A rocker shaft lifts a vehicle's drive unit when an electric cylinder pushes a lever near one of its ends. This part carries that end.

Datum: the shaft's axis, with x along it and outward from the bearing's inner face; y along the vehicle, z up; mm.

- Holds a bronze bush of 16 outside diameter, with a 21 flange on the inner face, for the shaft's 12 mm journal.
- Mounts on a flat steel plate 44 below the axis, with M8 threads at x 38, y ±18.
- Load at the bush: up to 1,900 N along y and 600 N down, a few thousand slow strokes a year.
- The shaft's two bearings must line up, although the threads lie within normal drilling tolerance.
- Removable from above with a hex key.
- One per vehicle, 200 a year; dry and indoors.

An angle in 6 mm S235 gives an upright for the bush and a foot for the screws from one bend. It is laser-cut, bent and zinc-plated. A machined block would do the same job with far more cutting.

The cylinder's push runs along the vehicle, so the upright stands in that plane and meets the load with its 68 mm width instead of its 6 mm thickness. The foot is equally wide and reaches 50 mm outward, where a key gets at the screws from above.

The 16 mm hole is reamed for the pressed bush, since a laser edge would not hold it evenly. Above it the upright ends 17 mm over the axis, which leaves 9 mm of steel, and its top corners are rounded to 8 mm.

The foot's holes are 9 mm for M8. With the screws slack, the lug shifts up to 0.5 mm and settles on the journal; then they are tightened. No dowels are needed.

CAD program (FreeCAD, mm):

```python
"""Pivot lug."""

import math

import FreeCAD as App
import Part
from FreeCAD import Vector

WALL = 6
PLATE = 8
BRIDGE_Z = 156
BRIDGE_TOP = BRIDGE_Z + PLATE
PIVOT_Z = 208
PIVOT_PIN = 12
LUG_W = 68
LUG_FOOT = 50
LUG_HOLES = (38, 36)
CLEAR = {3: 3.4, 4: 4.5, 5: 5.5, 6: 6.6, 8: 9}


def folded(top, foot, length, t, r, y):
    """The section of a folded sheet: a wall from top down to foot, then a foot along x; t is the thickness, r is the inside radius."""
    bend = r + t
    centre = Vector(bend, y, foot + bend)
    middle = Vector(-math.sqrt(0.5), 0, -math.sqrt(0.5))

    outside_start = Vector(0, y, foot + bend)
    outside_end = Vector(bend, y, foot)
    inside_start = Vector(bend, y, foot + t)
    inside_end = Vector(t, y, foot + bend)
    foot_low = Vector(length, y, foot)
    foot_high = Vector(length, y, foot + t)
    top_outside = Vector(0, y, top)
    top_inside = Vector(t, y, top)

    edges = [
        Part.LineSegment(top_outside, outside_start).toShape(),
        Part.Arc(outside_start, centre + middle * bend, outside_end).toShape(),
        Part.LineSegment(outside_end, foot_low).toShape(),
        Part.LineSegment(foot_low, foot_high).toShape(),
        Part.LineSegment(foot_high, inside_start).toShape(),
        Part.Arc(inside_start, centre + middle * r, inside_end).toShape(),
        Part.LineSegment(inside_end, top_inside).toShape(),
        Part.LineSegment(top_inside, top_outside).toShape(),
    ]
    return Part.Face(Part.Wire(edges))


top = 17

foot = BRIDGE_TOP - PIVOT_Z
lug = folded(top, foot, LUG_FOOT, WALL, 8, -LUG_W / 2).extrude(Vector(0, LUG_W, 0))

top_corners = [
    e for e in lug.Edges
    if abs(e.CenterOfMass.z - top) < 0.01 and e.BoundBox.XLength > WALL / 2
]
lug = lug.makeFillet(8, top_corners)

holes = [Part.makeCylinder((PIVOT_PIN + 4) / 2, WALL + 2, Vector(-1, 0, 0), Vector(1, 0, 0))]
for y in (-LUG_HOLES[1] / 2, LUG_HOLES[1] / 2):
    holes.append(Part.makeCylinder(CLEAR[8] / 2, WALL + 2, Vector(LUG_HOLES[0], y, foot - 1)))
lug = lug.cut(holes)

result = lug
Part.show(result)
```
